The pompom on a toy poodle's tail is what shoppers see wagging, so it should look full and feel soft. Measure along the tail from its pivot. A short-haired fur sleeve ends at 44 mm in an oval opening, 33 mm fore and aft x 32 mm across, with its middle 2.5 mm behind the tail's axis, and your piece is sewn to it there. Inside, a flat plastic staff, 10 mm wide, runs up to 72 mm, with polyester wadding round it from 50 mm on, tacked to it with hot melt; your piece is glued to the wadding. A child will grab the tuft and pull with 15 N. The tail swings 17° to each side, with little torque to spare, so keep it light. Volume is 100,000 a year.

Look and touch ask for long pile, and the low torque asks for a thin, hollow cover that the wadding fills. I make it of polyester fur, a 10 mm pile on a backing of 1 mm, sewn to shape from several flat cuts and trimmed at the seam.

At the seam it matches the sleeve's 33 x 32 mm, and the pile is shorn there so that no hair gets caught in the stitches. Over the next 24 mm it swells to about 41 x 42 mm, so it reads as a ball on a stem. A dome closes it at 92 mm. That leaves about 18 mm of soft wadding beyond the staff's end, so a hand doesn't feel the plastic. The pile falls in locks, which give the surface its curl. Much of the fullness comes from the 10 mm pile: with backing and pile together at 1 mm, the tuft's hair would be no longer than the sleeve's. The program draws the backing only, with waves of up to 0.7 mm that hint at the locks; the real backing is smooth. The pile stands out beyond it, so the ball looks up to about 61 x 62 mm. At 0.5 kg/m², some 63 cm² of it weigh about 3 g, so the tuft stays light.

The pull goes through the seams between the cuts into the one at the sleeve.

CAD program (CadQuery, mm):

```python
"""Tail tuft."""

import math
import cadquery as cq

FUR = 1  # the backing; the pile, 10 mm long and shorn at the seam, stands out beyond its outer face and isn't drawn
TUFT_Z = 44
TUFT_DOME = 19
TAIL_TUFT = [(TUFT_Z - 5, -14, 19, -16, 16, 2), (TUFT_Z, -14, 19, -16, 16, 2), (54, -19, 22, -20, 20, 2), (68, -22, 19, -21, 21, 2), (92, -24, 18, -20, 20, 2)]
TUFT_LOCKS = (0.7, 10, 24)  # height, width and length of the waves that hint at the pile's locks; the real backing is smooth


def ring(row, count):
    """Points at even steps round one section (z, x0, x1, y0, y1, fullness)."""
    z, x0, x1, y0, y1, fullness = row
    fine = []
    for k in range(721):
        s, c = math.sin(math.pi * k / 360), -math.cos(math.pi * k / 360)
        fine.append(cq.Vector((x0 + x1) / 2 + (x1 - x0) / 2 * math.copysign(abs(s) ** (2 / fullness), s),
                              (y0 + y1) / 2 + (y1 - y0) / 2 * math.copysign(abs(c) ** (2 / fullness), c), z))
    run = [0]
    for a, b in zip(fine, fine[1:]):
        run.append(run[-1] + (b - a).Length)
    points, i = [], 0
    for k in range(count):
        s = run[-1] * k / count
        while run[i + 1] <= s:
            i += 1
        points.append(fine[i] + (fine[i + 1] - fine[i]) * ((s - run[i]) / (run[i + 1] - run[i])))
    return points


def dome(row, depth):
    """Rows that close an end over depth."""
    z, x0, x1, y0, y1, fullness = row
    x, y, tip = (x0 + x1) / 2, (y0 + y1) / 2, max(8 / min(x1 - x0, y1 - y0), 0.12)
    return [(z + depth * (1 - math.sqrt(1 - f * f)), x + (x0 - x) * f, x + (x1 - x) * f, y + (y0 - y) * f, y + (y1 - y) * f, fullness)
            for k in range(9) for f in [tip + (1 - tip) * math.sin(k * math.pi / 16)]]


def even(rows, depth, pitch):
    """Rows at even steps, on curves through the given ones that never overshoot them; depth: that of the dome at the top."""
    rows = [*rows[:-1], *dome(rows[-1], -depth)[::-1]]
    steps = [math.hypot(b[0] - a[0], max(abs(v - u) for u, v in zip(a[1:5], b[1:5]))) for a, b in zip(rows, rows[1:])]
    rates = [[(v - u) / h for u, v in zip(a, b)] for a, b, h in zip(rows, rows[1:], steps)]
    slopes = [rates[0], *([2 * p * q / (p + q) if p * q > 0 else 0 for p, q in zip(a, b)] for a, b in zip(rates, rates[1:])), rates[-1]]
    out, count = [], round(sum(steps) / pitch) | 1
    for i in range(count + 1):
        s, k = i * sum(steps) / count, 0
        while k < len(steps) - 1 and s > steps[k]:
            s, k = s - steps[k], k + 1
        t, h = s / steps[k], steps[k]
        out.append([(1 + 2 * t) * (1 - t) ** 2 * a + t * (1 - t) ** 2 * h * p + t * t * (3 - 2 * t) * b + t * t * (t - 1) * h * q
                    for a, b, p, q in zip(rows[k], rows[k + 1], slopes[k], slopes[k + 1])])
    return out


def normals(grid):
    """The outward direction at each point of a grid of rings."""
    last, count = len(grid) - 1, len(grid[0])
    return [[(grid[i][(j + 1) % count] - grid[i][j - 1]).cross(grid[min(i + 1, last)][j] - grid[max(i - 1, 0)][j]).normalized() for j in range(count)] for i in range(last + 1)]


def lock_height(p, height, width, length):
    """How far the hanging locks of long pile stand out at a point."""
    waves = [(math.cos(a) * p.x + math.sin(a) * abs(p.y)) / (width * (1 + 0.13 * k)) + (-1) ** k * p.z / (length * (1 + 0.3 * (k % 3))) + 0.37 * k * k
             for k in range(6) for a in [2.4 * k]]
    return height * math.tanh(sum(math.sin(2 * math.pi * w) for w in waves) / 2)


def lofted(grid):
    """The solid through a grid of rings; the first and last ring are laid flat for its end faces."""
    for i in (0, -1):
        middle = sum(grid[i], cq.Vector()) * (1 / len(grid[i]))
        way = sum(((a - middle).cross(b - middle) for a, b in zip(grid[i], grid[i][1:] + grid[i][:1])), cq.Vector()).normalized()
        grid[i] = [p - way * way.dot(p - middle) for p in grid[i]]
    return cq.Solid.makeLoft([
        cq.Wire.assembleEdges([cq.Edge.makeSpline(points, periodic=True, parameters=list(range(len(points) + 1)))])
        for points in grid
    ])


def pelt(rows, depth, count, pitch, locks, wall=FUR):
    """A fur panel's outer body and the last that it is stretched over."""
    grid = [ring(row, count) for row in even(rows, depth, pitch)]
    ways = normals(grid)
    fade = [ramp(len(grid) - 1 - i, 1, 5) for i in range(len(grid))]
    grid = [[p + n * (f * ramp(p.z, TUFT_Z + 2, TUFT_Z + 8) * lock_height(p, *locks)) for p, n in zip(*line)] for *line, f in zip(grid, ways, fade)]
    inner = [[p - n * (wall / max(n.dot(m), 0.7)) for p, n, m in zip(*line)] for line in zip(grid, ways, normals(grid))]
    return lofted(grid), lofted(inner)


def ramp(value, start, end):
    """0 at start, 1 at end, and level beyond them."""
    return min(max((value - start) / (end - start), 0), 1)


body, last = pelt(TAIL_TUFT, TUFT_DOME, count=48, pitch=3, locks=TUFT_LOCKS)
zone = cq.Workplane("XY", origin=(0, 0, TUFT_Z)).box(600, 600, 155, centered=(True, True, False))

result = cq.Workplane(obj=body).intersect(zone).cut(cq.Workplane(obj=last))
```
